- Turns with a drive tray's lever: shutting draws the tray into its bay and locks it, opening pushes it out.
- Datum: the pivot, a 2.5 mm pin. Directions are with the lever shut.
- Bay: wall face 6.0 to the left. The wall ends in a post from 2.0 ahead of the pivot to 1.8 behind it, with a slot behind that.
- The lever opens by 40 degrees, its free end swinging forward. The part that enters the slot must then be clear of the wall.
- Stroke wanted: 4 to 5 mm.
- Lever: plastic, with a round peg 3.58 across and 1.1 high, 15 to the right. The gap for this part is 1.4 high.
- Torque up to 2,020 N·mm, so 337 N at the wall's face or 217 N at 9.3 from the pivot.
- 200,000 trays a year.

Two working faces are needed, one behind the post and one ahead of it, and a flat plate can have both. The lug reaches 9.3 from the pivot, and its face lies 1.9 behind it, 0.1 clear of the post. Turned by 40 degrees, its tip reaches only 5.7 to the left and clears the wall. The heel reaches 7.4, just ahead of the post; between open and shut it gives a stroke of 4.7.

The gap allows 1.2 mm of thickness, so the steel must be strong. With 217 N at the lug's tip, its root, 2.87 mm at the thinnest, sees 217 × 5.2 / 1.65 = 680 MPa. The heel's root is only 1.76 mm and sees more: in opening, the post bears near the heel's tip, 7.0 from the pivot, with up to 289 N, which makes 289 × 1.7 / 0.62 = 790 MPa. Stainless 420 hardened to 45 HRC yields at about 1,200 MPa, 1.5 times as much, and doesn't wear on the bay's edge.

One stroke of a compound die pierces and blanks it. The corners of lug and heel are rounded by 0.6 or more, and tumbling smooths the edges. The peg's hole is 3.5, a light press; the pivot's is 2.64, free to turn.

CAD program (FreeCAD, mm):

```python
"""Upper claw. About the pivot: the heel levers the tray out of its bay, and the upper claw's lug draws it in and locks it."""

import FreeCAD as App
import Part
from FreeCAD import Vector

CLAW_T = 1.2
HINGE_D = 2.5
LUG, HEEL = (-9.3, 1.9), (-7.4, -2.4)  # their tips, from the pivot
PEG_X = 15
PEG_D = 3.5


def outline(*corners):
    """A plate through the corners (x, y) or (x, y, radius)."""
    points = [Vector(c[0], c[1], 0) for c in corners]
    plate = Part.Face(Part.makePolygon(points + points[:1])).extrude(Vector(0, 0, CLAW_T))
    for x, y, r in (c for c in corners if len(c) == 3):
        middle = Vector(x, y, CLAW_T / 2)
        edge = min(plate.Edges, key=lambda e: e.CenterOfMass.distanceToPoint(middle))
        plate = plate.makeFillet(r, [edge])
    return plate


lug = True

w, tooth, (lx, ly), (hx, hy) = 3.6, 1.9, LUG, HEEL
back = [(-2.5, w, 1), (-4.8, 5.2, 0.8), (lx, ly + tooth, 0.7), (lx, ly, 0.6), (-4.6, ly, 0.7)] if lug else [(-2.5, w, 1.5), (-4.6, 0, 1.5)]
heel = [(-4.6, hy + 0.3, 0.6), (hx, hy, 0.7), (hx, hy - tooth, 0.7), (-3, -w)]
claw = (
    outline((PEG_X + w, -w, 2), (PEG_X + w, w, 2), *back, *heel)
    .cut(Part.makeCylinder(HINGE_D / 2 + 0.07, CLAW_T))
    .cut(Part.makeCylinder(PEG_D / 2, CLAW_T, Vector(PEG_X, 0, 0)))
)

result = claw
Part.show(result)
```
